When a robot's turret overruns, a tooth on it must hit something solid on the base, and this part is that something. It sits in a pocket 60 × 12 mm with 4 mm corner radii, whose end walls are 2 mm high and whose floor, the datum, has two M4 threads 24 mm either side of the centre. The turret's axis is 70 mm from the pocket's centre, square to its length; the tooth reaches out to 75 mm and sweeps from 8.5 to 14.5 mm above the floor, under a turret plate at 15 mm. It must strike a urethane sleeve, 9 mm bore, 15 mm outside and 6 mm long, at the pocket's centre, with up to 1.1 kN from either side. Indoor use, 300 a year.

The blow runs along the pocket, so a bar that fills it (59.9 × 11.9 mm) can lean on the end walls if its two screws ever slip.

I mill bar and post from one piece of C45; a separate pin could work loose. The bar is 8 mm thick and ends 0.5 mm under the tooth's path. The post rises 6 mm from it and stops 1 mm below the turret plate.

The post is 9.3 mm in diameter, so the 9 mm sleeve grips it by its own stretch. The tooth meets it about 3.25 mm above the bar: 1,100 × 3.25 = 3.6 N m, which is 45 MPa in the post, far below what C45 stands.

Before it reaches the sleeve, the tooth passes over a screw. Both M4 heads are therefore let in 4.5 mm, below the surface. The bottom edge is chamfered by 0.5 mm so that the bar beds on the pocket's floor.

The part in CadQuery (millimetres):

```python
"""Stop bar."""

import cadquery as cq

CLEARANCE = {2: 2.2, 2.5: 2.9, 3: 3.4, 4: 4.5, 5: 5.5, 6: 6.6, 8: 9}
COUNTERBORE, HEAD_SINK = {2.5: 5, 3: 6, 4: 7.5, 5: 9.5, 6: 11, 8: 15}, {4: 4.5, 5: 5.5}
LEAD_IN = 0.5  # chamfer on the bar's bottom edge and the post's top rim
SLEEVE_PLAY = 0.1
STOP_BAR_L = 60
STOP_BAR_W = 12
STOP_BAR_T = 8
STOP_CORNER = 4
STOP_BAR_SCREWS = [(-24, 0), (24, 0)]
STOP_SLEEVE = (9, 15, 6)
STOP_POST_D = 9.3

bar = (
    cq.Workplane("XY")
    .rect(STOP_BAR_L - SLEEVE_PLAY, STOP_BAR_W - SLEEVE_PLAY)
    .extrude(STOP_BAR_T)
    .edges("|Z")
    .fillet(STOP_CORNER)
    .faces("<Z")
    .edges()
    .chamfer(LEAD_IN)
    .faces(">Z")
    .workplane(origin=(0, 0, STOP_BAR_T))
    .pushPoints(STOP_BAR_SCREWS)
    .cboreHole(CLEARANCE[4], COUNTERBORE[4], HEAD_SINK[4])
)

post = (
    cq.Workplane("XY", origin=(0, 0, STOP_BAR_T))
    .circle(STOP_POST_D / 2)
    .extrude(STOP_SLEEVE[2])
    .faces(">Z")
    .edges()
    .chamfer(LEAD_IN)
)

result = bar.union(post)
```
